A force sensor under the ball of the left foot tells a walking robot when the wearer steps. The sensor, 28 mm across and 3 mm thick, lies on a rigid footplate, 103 mm ahead of the ankle on the middle line, and its narrow flat lead runs straight back. A tread of 3 mm ABS lies over it. Something must carry the tread's edges, yet leave the load of up to 1,000 N to the sensor. The plate is 114 mm wide here, flat to 120 mm ahead of the ankle; then its top curves up by 10° on a 190 mm radius and runs straight for another 73 mm to a rounded toe. A strap across the plate ends 82 mm ahead of the ankle. 100 pieces a year.

If this layer were as stiff as the sensor, it would steal the load from it. Soft foam, 3 mm thick like the sensor, holds the tread level and gives way as soon as someone steps on it, so a force over the sensor goes through it. A force further forward doesn't, and there the part misses the need, however soft the foam: 3 mm of ABS is too limp to carry the force back. Some 40 N, 50 mm ahead of the sensor, bend the tread down by the foam's whole 3 mm. The rest of a push-off there goes straight through the flattened foam into the plate, and the robot takes the foot for lifted while the wearer still pushes. So the tread must be of aluminium, also 3 mm thick, which sags only about half a millimetre under 1,000 N. It tips about the sensor and leans on the toe's foam, which pushes back some 80 mm ahead of the sensor and takes 50/80, about 60%, or a little more for the sag. Of 1,000 N the sensor then still feels only some 300 to 400 N. From that the robot can read that the wearer steps, but not how hard, and its threshold must be set well under 300 N.

It is cut from sheet by laser and glued between plate and tread. It starts 84 mm ahead of the ankle, 2 mm clear of the strap, and fills the full 114 mm width to the rounded toe, so the tread is carried all round. Thin foam follows the 10° rise without forming.

A 30 mm window leaves 1 mm round the sensor, so the foam doesn't drag on its rim. From there a 6 mm channel runs to the rear edge for the lead. Without it the lead would lie under the foam and be pinched at every step.

The model, in CadQuery:

```python
"""Sensor spacer left."""

import cadquery as cq

FOOT_HALF, BALL, TOE, TOE_ANGLE, TOE_R = 57, 120, 73, 10, 200
LOW, THICKNESS = 10, 3  # height above the floor, thickness
FOOT_SENSOR = (103, 0)
SENSOR_WINDOW = 30
BINDING_X = 44
TOE_START = 84


def foot_layer(low, thickness):
    """A layer of the foot with its turned-up toe; the origin is on the floor, level with the ankle."""
    rear = cq.Workplane("XY", origin=(TOE_START, 0, low)).box(
        BALL - TOE_START, 2 * FOOT_HALF, thickness, centered=(False, True, False)
    )
    bend = (
        cq.Workplane("YZ", origin=(BALL, 0, 0))
        .center(0, low + thickness / 2)
        .rect(2 * FOOT_HALF, thickness)
        .revolve(TOE_ANGLE, (0, TOE_R - low - thickness / 2), (-1, TOE_R - low - thickness / 2))
    )
    toe = (
        cq.Workplane("XY", origin=(BALL, 0, low))
        .polyline([(0, -FOOT_HALF), (TOE, -FOOT_HALF + 4), (TOE, FOOT_HALF - 4), (0, FOOT_HALF)])
        .close()
        .extrude(thickness)
        .edges("|Z and >X")
        .fillet(52)
        .rotate((BALL, 0, TOE_R), (BALL, -1, TOE_R), TOE_ANGLE)
    )
    return rear.union(bend).union(toe)


def sensor_way(spot):
    """The window for a sensor, and the way of its lead to the binding's middle."""
    x, y = spot
    window = cq.Workplane("XY").center(x, y).circle(SENSOR_WINDOW / 2).extrude(20)
    lead = cq.Workplane("XY").center((x + BINDING_X) / 2, y).slot2D(x - BINDING_X + 6, 6).extrude(20)
    return window.union(lead)


def make_sensor_spacer_left():  # soft foam, so that the load goes through the sensor
    return foot_layer(LOW, THICKNESS).cut(sensor_way(FOOT_SENSOR))


result = make_sensor_spacer_left()
```
